The upright of a small screw-driven lift, 300 a year, inside a dry cabinet. It stands on a shelf and carries a plate 516 mm above it. Datum: the middle of its foot, seen from behind.

- M5 screws enter from below at 35 mm to each side, and from above at 20 mm.
- On the front, a 15 mm wide guide rail runs 30 mm left of centre, with M3 screws every 40 mm from 213 to 493 mm up. Two 4 mm pins line up its right edge.
- The lead screw runs parallel, 20 mm right of centre. Its three brackets are screwed from behind with M5, at heights of 90, 141 and 507 mm. The screws are 18, 32 and 32 mm apart, the 4 mm dowels 38, 48 and 48 mm.
- Limit switches go on the right edge, cable holders on the back.

Someone leaning on the lifted head puts 200 N up to 210 mm in front of the guide face.

Rail and lead screw must run parallel or the lift binds, so everything that places them belongs on one flat face. I take 6061-T6 flat bar, 100 x 10 mm, and drill and ream all the face holes in one set-up. The ends are then milled square to 516 mm.

The 100 mm width takes the rail on one side and the outer bracket dowel, 44 mm from the centre, on the other. Thickness follows from the end screws: an M5 thread in a 10 mm edge leaves 2.5 mm on each side.

The leaning load bends the bar by 200 x 215 = 43 N m about its mid-plane. At a bracket's row of holes 81 mm of width remains, with a modulus of 1,350 mm³, so the stress is 32 MPa.

Rail pins and bracket dowels stand in 4 mm reamed holes. M3 threads in the right edge take the limit switches, and others through the face take the cable holders.

The part in FreeCAD (millimetres):

```python
"""Mast. Flat bar, standing on z = 0 with the rail's face at x = 0."""

import FreeCAD as App
import Part
from FreeCAD import Vector

TOP = 745
SHEET, RECESS = 2, 2
DECK_TOP = TOP - RECESS
DECK_UNDER = DECK_TOP - SHEET
COLLAR_T = 4
COLLAR_GAP = 2
COLLAR_TOP = DECK_TOP + COLLAR_GAP + COLLAR_T
CAP_T = 4
CAP_TOP = 977
HEAD_Z = 701
HEAD_T = 6
HEAD_TOP = HEAD_Z + HEAD_T
CAP_UNDER = CAP_TOP - CAP_T
SEAL_T = 4
SEAL_SQUEEZE = 1
STROKE = CAP_UNDER - SEAL_T + SEAL_SQUEEZE - COLLAR_TOP
OVERRUN = 1
MAST_T = 10
MAST_W = 100
MAST_TOP_Y = 20
MAST_FOOT_Y = 35
TOP_PLATE_T = 8
MAST_TOP = DECK_UNDER - TOP_PLATE_T
RAIL_Y = -30
RAIL_Z = 410
RAIL_L = 320
RAIL_W = 15
RAIL_PITCH = 40
SLIDER_PITCH = 25
CARRIAGE = (25, 106, 40)
SCREW_Y = 20
CARRIAGE_Z = HEAD_Z - CARRIAGE[2]
SLIDER_Z = HEAD_Z - CARRIAGE[2] / 2
NUT_FLANGE_T = 5
SADDLE_T = 3
SPRING_FITTED = 27
NUT_DROP = SADDLE_T + SPRING_FITTED
NUT_Z = CARRIAGE_Z - NUT_DROP
DOWEL = 4
BLOCK_DOWELS = 48
MOTOR_DOWELS = 38
RAIL_DOWELS = 240
BLOCK_H = 16
BLOCK_BOLTS = 32
BUFFER_H = 8
BUFFER_SPACER = 30
UPPER_BLOCK_Z = HEAD_TOP + OVERRUN + BUFFER_H
LOWER_BLOCK_TOP = NUT_Z - NUT_FLANGE_T - STROKE - OVERRUN - BUFFER_H - BUFFER_SPACER
MOTOR_Z = 302
MOTOR_BRACKET_T = 10
MOTOR_BOLTS = 18
SWITCH_ROLLER_X = 7.5
CAM_FLAT = 6
CAM_ON = 1
SWITCH_SLOTS = (-17, -29)
SWITCH_LEAD = SWITCH_ROLLER_X + CAM_ON - CAM_FLAT / 2
UPPER_SWITCH_Z, LOWER_SWITCH_Z = SLIDER_Z - SWITCH_LEAD, SLIDER_Z - STROKE + SWITCH_LEAD
CHAIN_Z = 570
LEAD_CLAMP_SCREWS = 20
RISER_CLAMPS_Z = (285, 410, 535)
SHELF_TOP = 217
PITCH = {2: 0.4, 3: 0.5, 4: 0.7, 5: 0.8, 6: 1, 10: 1.5, 12: 1.75}
CLEAR = {2: 2.4, 3: 3.4, 4: 4.5, 5: 5.5, 6: 6.6, 10: 11, 12: 13.5}
SMALL_TAP = 8  # depth of a blind M3


def grid(across_x, across_y, at=(0, 0)):
    return [(at[0] + i * across_x / 2, at[1] + j * across_y / 2) for i in (-1, 1) for j in (-1, 1)]


RAIL_PINS = [(RAIL_Y + (RAIL_W + DOWEL) / 2, RAIL_Z + RAIL_L / 2 + k * RAIL_DOWELS / 2) for k in (-1, 1)]
RAIL_HOLES_Z = [RAIL_Z + RAIL_PITCH * (k + 0.5) for k in range(RAIL_L // RAIL_PITCH)]
BRACKETS_Z = (MOTOR_Z + MOTOR_BRACKET_T / 2, LOWER_BLOCK_TOP - BLOCK_H / 2, UPPER_BLOCK_Z + BLOCK_H / 2)
MAST_BOLTS, MAST_DOWELS = ([(SCREW_Y + j * apart / 2, z) for apart, z in zip((motor, block, block), BRACKETS_Z) for j in (-1, 1)] for motor, block in ((MOTOR_BOLTS, BLOCK_BOLTS), (MOTOR_DOWELS, BLOCK_DOWELS)))
SWITCH_BOLTS_Z = [z + way * slot for z, way in ((LOWER_SWITCH_Z, -1), (UPPER_SWITCH_Z, 1)) for slot in SWITCH_SLOTS]


def tapped(size, depth, point, inward):
    """Blind tapped hole from point along inward, drilled three pitches deeper."""
    return [
        Part.makeCylinder(size / 2, depth, point, inward),
        Part.makeCylinder((size - PITCH[size]) / 2, depth + 3 * PITCH[size], point, inward),
    ]


MAST_H = MAST_TOP - SHELF_TOP
MAST_TAP = 14
MAST_FACE_TAPS = [(RAIL_Y, z) for z in RAIL_HOLES_Z] + grid(SLIDER_PITCH, SLIDER_PITCH, (RAIL_Y, CHAIN_Z)) + [(RAIL_Y + j * LEAD_CLAMP_SCREWS / 2, z) for z in RISER_CLAMPS_Z for j in (-1, 1)]

mast = Part.makeBox(MAST_T, MAST_W, MAST_H, Vector(0, -MAST_W / 2, 0))

holes = []
for points, diameter in ((MAST_FACE_TAPS, 3), (MAST_BOLTS, CLEAR[5]), (MAST_DOWELS + RAIL_PINS, DOWEL)):
    for y, z in points:
        holes.append(Part.makeCylinder(diameter / 2, MAST_T + 2, Vector(-1, y, z - SHELF_TOP), Vector(1, 0, 0)))
for y, z, way in ((MAST_FOOT_Y, 0, -1), (MAST_TOP_Y, MAST_H, 1)):
    for j in (-1, 1):
        holes += tapped(5, MAST_TAP, Vector(MAST_T / 2, j * y, z), Vector(0, 0, -way))
for z in SWITCH_BOLTS_Z:
    holes += tapped(3, SMALL_TAP, Vector(MAST_T / 2, MAST_W / 2, z - SHELF_TOP), Vector(0, -1, 0))

# one hole at a time
for hole in holes:
    mast = mast.cut(hole)

result = mast.removeSplitter()
Part.show(result)
```
